Two AA cells lie side by side in a toy's battery bay, 14.6 mm apart and pointing opposite ways. At one end of the bay they have to be joined in series. That is this part's job, 100,000 times a year.

Heights are from the cells' axes. The bay's end wall has a slot behind each cell, 10.6 mm wide and 0.75 mm deep, open from below. The bay's cover closes it 7.3 mm down. Between the slots the wall is open only lower than 4.95 mm down. The roof runs from 7.5 to 8.8 mm up, with an opening 3.2 mm wide above each cell.

The right cell's plus pip comes through a gap 6.2 mm wide between shoulders that stand 1.05 mm in front of the contact's face. The left cell's minus end presses on a coil spring, 5.4 mm across, soldered to the contact. Each cell pushes with 5.7 N. Current is up to 0.4 A, and 1 A briefly. No lead is attached.

The part is two plates and a link, so one blank of 0.3 mm steel strip does it all: stamped, nickel plated against corrosion and for a good contact, and bent once it is in the bay. Steel conducts well enough here, as the link adds only about a milliohm.

Each plate is 10 mm wide and slides up into its slot, where the end wall backs it against the cell's push. The link is 1.9 mm high and runs along the lower edge, through the opening between the slots.

A tab 2.6 mm wide rises from each plate through the roof and is bent over on top. This holds the part without screw or glue.

The right plate has a dimple 0.5 mm high and 3.5 mm across its top. It stays 0.55 mm behind the shoulders, so a pip reaches it but the flat end of a reversed cell does not. The left plate is flat, to take the soldered spring.

The model, in FreeCAD:

```python
"""Bridge contact, as it sits in the bay with its tabs bent over.

x = 0 lies midway between the cells, y is the height from their axes, and z points to the cells from the plates' backs.
"""

import math

import FreeCAD as App
import Part
from FreeCAD import Vector

SILL_Z = 10  # the bay's lower edge; this, CELL_Z, BAY_TOP and BAY_ROOF are heights above the ground
FLOOR = 1.3
CELL_Y = 7.3
CELL_Z = SILL_Z + 7.3
STRIP, STRIP_R, PLATE_HALF, PLATE_SPAN, PIP = 0.3, 0.5, 5, (-7, 7.4), (3.5, 0.5)  # the contacts: span from the cell's axis; the plus dimple's diameter and height
TAB, TAB_CORNER, LINK = (2.6, 3.6), 0.5, 1.9  # width and bent length; height of the strip that joins the bridge's plates
BAY_TOP = SILL_Z + 14.8
BAY_ROOF = BAY_TOP + FLOOR
TAB_RISE = BAY_ROOF - CELL_Z - STRIP_R  # from the cell's axis to the tab's bend


def outline(points):
    """A flat face through corners (u, v) or (u, v, radius)."""
    corners = [Vector(p[0], p[1], 0) for p in points]
    edges, starts, ends = [], [], []
    arcs = []
    for i, p in enumerate(points):
        corner = corners[i]
        if len(p) == 2:
            starts.append(corner)
            ends.append(corner)
            arcs.append(None)
            continue
        radius = p[2]
        back = (corners[i - 1] - corner).normalize()
        ahead = (corners[(i + 1) % len(corners)] - corner).normalize()
        half = back.getAngle(ahead) / 2
        reach = radius / math.tan(half)
        start, end = corner + back * reach, corner + ahead * reach
        middle = corner + (back + ahead).normalize() * (radius / math.sin(half) - radius)
        starts.append(start)
        ends.append(end)
        arcs.append(Part.Arc(start, middle, end).toShape())
    for i, arc in enumerate(arcs):
        if arc is not None:
            edges.append(arc)
        edges.append(Part.LineSegment(ends[i], starts[(i + 1) % len(starts)]).toShape())
    return Part.Face(Part.Wire(edges))


def both(half, across=1):
    """A symmetric outline from its half; the coordinate numbered across changes its sign."""
    return half + [tuple(-c if k == across else c for k, c in enumerate(p)) for p in half[::-1] if p[across]]


def post(x, y, root, tip, d, taper):
    """An upright round boss or core pin, d across at its tip."""
    height = tip - root
    return Part.makeCone(d / 2 + height * math.tan(math.radians(taper)), d / 2, height, Vector(x, y, root))


def plate_outline():
    """The bridge as blanked: two plates on one link, about their middle."""
    (low, high), half = PLATE_SPAN, TAB[0] / 2
    at = CELL_Y
    plate = [(at + PLATE_HALF, low, 0.5), (at + PLATE_HALF, high, 1), (at + half, high, 0.3), (at + half, TAB_RISE)]
    plate += [(at - half, TAB_RISE), (at - half, high, 0.3), (at - PLATE_HALF, high, 1), (at - PLATE_HALF, low + LINK, 0.3)]
    return both(plate, 0)


def bent_tab():
    """The end of a tab, bent over the bay's roof."""
    width, length = TAB
    y, z = TAB_RISE + STRIP_R, STRIP + STRIP_R

    def on_bend(radius, angle):
        a = math.radians(angle)
        return Vector(-width / 2, TAB_RISE + radius * math.sin(a), z - radius * math.cos(a))

    outer = [on_bend(STRIP_R + STRIP, a) for a in (0, 45, 90)]
    inner = [on_bend(STRIP_R, a) for a in (90, 45, 0)]
    bend = Part.Face(Part.Wire([
        Part.Arc(*outer).toShape(),
        Part.LineSegment(outer[2], inner[0]).toShape(),
        Part.Arc(*inner).toShape(),
        Part.LineSegment(inner[2], outer[0]).toShape(),
    ])).extrude(Vector(width, 0, 0))

    flat = outline(both([(width / 2, z), (width / 2, z + length, TAB_CORNER)], 0))
    flat.Placement = App.Placement(Vector(0, y, 0), App.Rotation(Vector(1, 0, 0), 90))
    return bend.fuse(flat.extrude(Vector(0, STRIP, 0)))


dimple = CELL_Y

d, height = PIP
piece = outline(plate_outline()).extrude(Vector(0, 0, STRIP))
tab = bent_tab()
piece = piece.multiFuse([
    tab.translated(Vector(-CELL_Y, 0, 0)),
    tab.translated(Vector(CELL_Y, 0, 0)),
    post(dimple, 0, STRIP, STRIP + height, d, 45),
])
piece = piece.cut(post(dimple, 0, 0, height, d, 45))

result = piece.removeSplitter()
Part.show(result)
```
